- Lower infill sheet in a carrier's side wall, in front of the fuel filler. Fuel must go in with the wall shut and the load aboard.
- Datum: the middle of the frame opening that the sheet fills, 458 mm long and 160 high.
- The filler cap is 50 mm in diameter. Its outer end lies 110 mm toward the tail, within 1 mm of mid-height, and about 83 mm behind the sheet.
- The load bed's edge rail runs lengthwise between sheet and cap, from 22 to 52 mm behind the sheet. Its underside is 38 mm above mid-height.
- A gloved hand, about 100 mm across, must reach in and turn the cap.
- The load floor is above this opening, so no cargo leans on the sheet.
- Spray from the track, spilt petrol.
- One per vehicle, 100 a year.

The cap sits too deep for fingertips, so the whole hand has to go through the sheet. A round opening of 130 mm reaches 40 mm past the cap all round, but the bed's edge rail hides its top 27 mm. Under the rail, a gloved hand 100 mm across and held flat has 79 mm of height to go in. Seen from outside, only about 14 mm are free between cap and rail, so the hand can't swing right round: it turns the cap in short twists, with the fingers reaching over the cap behind the rail.

I centre it 110 mm toward the tail, straight in front of the cap. At mid-height it leaves 15 mm of sheet above and below, enough to stiffen the edge and keep the cut away from the frame's welds. A door would keep out more spray, but it adds a hinge and a catch that mud would jam, and the cap seals the fuel anyway.

With no cargo behind it, 1.2 mm mild steel is enough. The sheet is cut flat by laser to 458 x 160 mm, outline and opening in one go, then welded into the frame and powder coated with it.

The model, in FreeCAD:

```python
"""Fuel panel. The right side's lower tail panel, open in front of the filler cap"""

import FreeCAD as App
import Part
from FreeCAD import Vector

BOX_Z = 390
BOX_TOP = 800
FACE = 30
SKIN_T = 1.2
WALL_H = BOX_TOP - BOX_Z
SEAMS = (-706, -300, 136, 654)  # a side is three frames in a row
FRAMES = dict(zip(("Head", "Middle", "Tail"), zip(SEAMS, SEAMS[1:])))
PANEL_H = (WALL_H - 3 * FACE) / 2
TANK_X = 505
FUEL_OPENING = 130


def opening(frame):
    return FRAMES[frame][1] - FRAMES[frame][0] - 2 * FACE


length = opening("Tail")
width = PANEL_H
thickness = SKIN_T
holes = [(TANK_X - sum(FRAMES["Tail"]) / 2, 0, FUEL_OPENING)]

piece = Part.makeBox(length, width, thickness, Vector(-length / 2, -width / 2, 0))
for x, y, d in holes:
    piece = piece.cut(Part.makeCylinder(d / 2, thickness + 2, Vector(x, y, -1)))

result = piece
Part.show(result)
```
